- Presses a surgical holding arm's clamp onto the side rail of an operating table.
- The rail is stainless, 25 mm high, and flat.
- The jaw lies in a way through the clamp, 88 mm long, 30.4 mm high and 9.2 mm deep, open at both ends and toward the rail. On that side the opening is only 25.3 mm high, and the rail reaches through it 0.6 mm into the way.
- Two M12 set screws push from behind, 31 mm either side of the middle, at half height. Each is tightened to 20 N m, which makes 8.3 kN; their flat tips are 8.5 mm across.
- The jaw mustn't slide out when the clamp is off the rail.
- Blood, saline and disinfectants.
- 120 a year.

The jaw spreads two screw forces over the rail, so that their tips don't mark it. Stainless 303 machines well, and flat bar needs little milling. Blood, saline and chlorine disinfectants must be cleaned off before they pit it. They creep in behind the jaw, where no cloth reaches, so for cleaning the screws are backed out of its dimples and it is slid out.

It is 88 x 30 x 8 mm. The length is the clamp's, and the height leaves 0.4 mm of play in the way. It is also 4.7 mm more than the opening toward the rail, so the jaw can't fall out there. The 8 mm thickness lets it back off by 0.6 mm to free the rail. Spread evenly over 88 x 25 mm of rail, 16.7 kN would press with 7.6 MPa, but so thin a jaw doesn't spread it that far. At 45° through the 6 mm of steel under a tip, 8.3 kN reaches a circle 20.5 mm wide and presses there with 25 MPa on average. In the middle it is more, but less than under the tip itself, and the rail bears it unmarked.

Two dimples, 12.5 mm wide and 2 mm deep, take the screws' tips. With the screws turned in a little, they keep the jaw from sliding out endways. Under each tip 6 mm of steel remains, and 8.3 kN on 57 mm² makes 147 MPa, which the steel bears without denting.

CAD program (build123d, mm):

```python
"""Rail jaw. The screws' tips stand in its dimples, and keep it in the clamp.

x runs along the rail and z up, both from the jaw's middle. y = 0 is the axis of the holding arm's post, and the rail's middle lies at y = -37.
"""

from build123d import *

CLAMP_W = 88
POST_Y_OUT = 37
JAW_T = 8
JAW_H = 30
JAW_SCREW_X = 31
JAW_DIMPLE_D = 12.5
JAW_DIMPLE = 2
RAIL_T = 10
DOWN = (Align.CENTER, Align.CENTER, Align.MAX)


def facing(point, outward):
    """A place on a face whose outward normal is given."""
    return Location(Plane(origin=point, z_dir=outward))


JAW_Y = -POST_Y_OUT + RAIL_T / 2


def jaw_screws(y):
    return [facing((x, y, 0), (0, 1, 0)) for x in (-JAW_SCREW_X, JAW_SCREW_X)]


with BuildPart() as jaw:
    with Locations((0, JAW_Y + JAW_T / 2)):
        Box(CLAMP_W, JAW_T, JAW_H)
    with Locations(jaw_screws(JAW_Y + JAW_T)):
        Cylinder(JAW_DIMPLE_D / 2, JAW_DIMPLE, align=DOWN, mode=Mode.SUBTRACT)

result = jaw.part
```
